Two of the arm's joint housings are closed by plastic caps, and each joint between them has to keep out dust and splashes to IP54. You design the seal; we use 1,000 a year. Housing and cap are Ø160 barrels cut at a slant of 24°, so the seam is a flat ellipse with outer half axes of 87.6 and 80 mm. The housing offers a milled land that is 4 mm wide at its narrowest, measured inward from the skin. The cap's rim is 2.8 mm wide, flush with the skin. Once the cap's four screws are in, the two faces stand 1 mm apart. The screws are small and bite into plastic, so the seal must not push hard. Caps come off for service, at 0 to 45 °C, and the seal should stay on the housing.

The cap's small screws rule out a firm rubber ring. Soft closed-cell foam seals with little force, and a flat ring can be die-cut from self-adhesive sheet, which keeps it on the housing when the cap comes off.

I take 1.5 mm foam. The 1 mm gap squeezes it by a third, which also takes up some unevenness in the moulded rim. The ring has to be an ellipse, since a round one would leave the land at the ends of the slant. Its outer half axes are 87.0 and 79.5 mm, so the edge stays about 0.5 mm inside the skin. The inner ones are 83.2 and 76 mm, which fills the rest of the 4 mm land. Of the 3.5 mm width, 2.3 mm lies under the cap's rim.

CAD program (CadQuery, mm):

```python
"""Shoulder gasket."""

import math
import cadquery as cq

RUN_OUT = 6  # the lofts run past their end faces by this
GASKET_T = 1.5

# sections of barrel and cap: z, x of the centre, radius, slant
SHOULDER_ROWS = ((-RUN_OUT, 0, 77.5, 0), (50, 0, 81, 7), (98, 0, 82, 16), (146, 0, 80, 24), (169, 1, 75, 19), (189, 1, 66, 11), (207, 0, 54, 3))
SEAM = 3  # the row at which the cap begins


def cos(degrees):
    return math.cos(math.radians(degrees))


def gasket_axes(rows, seam):
    """Half axes of a cap gasket's outer and inner edge."""
    _, _, r, tilt = rows[seam]
    return [(edge / cos(tilt), edge) for edge in (r - 0.5, r - 4)]


outer, inner = gasket_axes(SHOULDER_ROWS, SEAM)

result = cq.Workplane("XY").ellipse(*outer).ellipse(*inner).extrude(GASKET_T)
```
